This screw holds the two levers of a pair of fishing pliers together and sets their end play at about 0.03 mm. It has to keep that setting, and the owner must be able to reset it with a T10 six-lobed key.

All depths run from the front lever's seat, which is the floor of a counterbore 9.5 mm across and 1 mm deep, around a 6 mm bore with a 0.4 mm chamfer. A post stands in that bore, with its end 0.3 mm below the seat. The post has a plain 4.2 mm mouth for 1.1 mm, then an M4 x 0.7 thread down to 10 mm. The lever turns 47° under the screw's head.

A hard cut tries to twist the levers apart, and can pull on the screw with 1,050 N at most. Salt water gets in. We'll need 50,000 a year.

The head does the work here, so it is wide and low: 9 mm across in the 9.5 mm counterbore, and 2 mm high, so it stands 1 mm proud. It bears on the lever outside the chamfered bore and never touches the post.

The shank is 8 mm long, which gives about 6.5 mm of thread in the post. On M4's 8.8 mm² the 1,050 N pull is about 120 MPa, which 316 stainless takes without hardening, and 316 suits salt water. I cold head it with its recess, roll the thread, tumble and blacken it. The thread ends one pitch short of the head, inside the post's plain mouth.

The T10 recess is 1.3 mm deep and leaves 0.7 mm of head below it. Removable locking compound on the thread keeps the setting, because the screw can't be tightened hard against a lever that has to turn.

The part in CadQuery (millimetres):

```python
"""Pivot screw. Run down until the levers no longer shake but still spring open; locking compound on its thread keeps the setting."""

from math import cos, radians, sin
import cadquery as cq

HEAD_D = 9
HEAD_EDGE = 0.3
RECESS_OUT = 2.8
RECESS_IN = 2.05
HEAD_HEIGHT = 2
RECESS_DEPTH = 1.3
THREAD_D = 4
SCREW_LENGTH = 8


def head():
    """The screw's low head, standing on z = 0."""
    return (
        cq.Workplane("XY")
        .circle(HEAD_D / 2)
        .extrude(HEAD_HEIGHT)
        .faces(">Z")
        .edges()
        .chamfer(HEAD_EDGE)
    )


def recess():
    """Points along the outline of the six-lobed recess."""
    mean, lobe = (RECESS_OUT + RECESS_IN) / 4, (RECESS_OUT - RECESS_IN) / 4
    points = []
    for a in range(0, 360, 10):
        r = mean + lobe * cos(radians(6 * a))
        points.append((r * cos(radians(a)), r * sin(radians(a))))
    return points


thread = cq.Workplane("XY").circle(THREAD_D / 2).extrude(-SCREW_LENGTH)
socket = (
    cq.Workplane("XY")
    .workplane(offset=HEAD_HEIGHT)
    .spline(recess(), periodic=True, makeWire=True)
    .extrude(-RECESS_DEPTH)
)

result = head().union(thread).cut(socket)
```
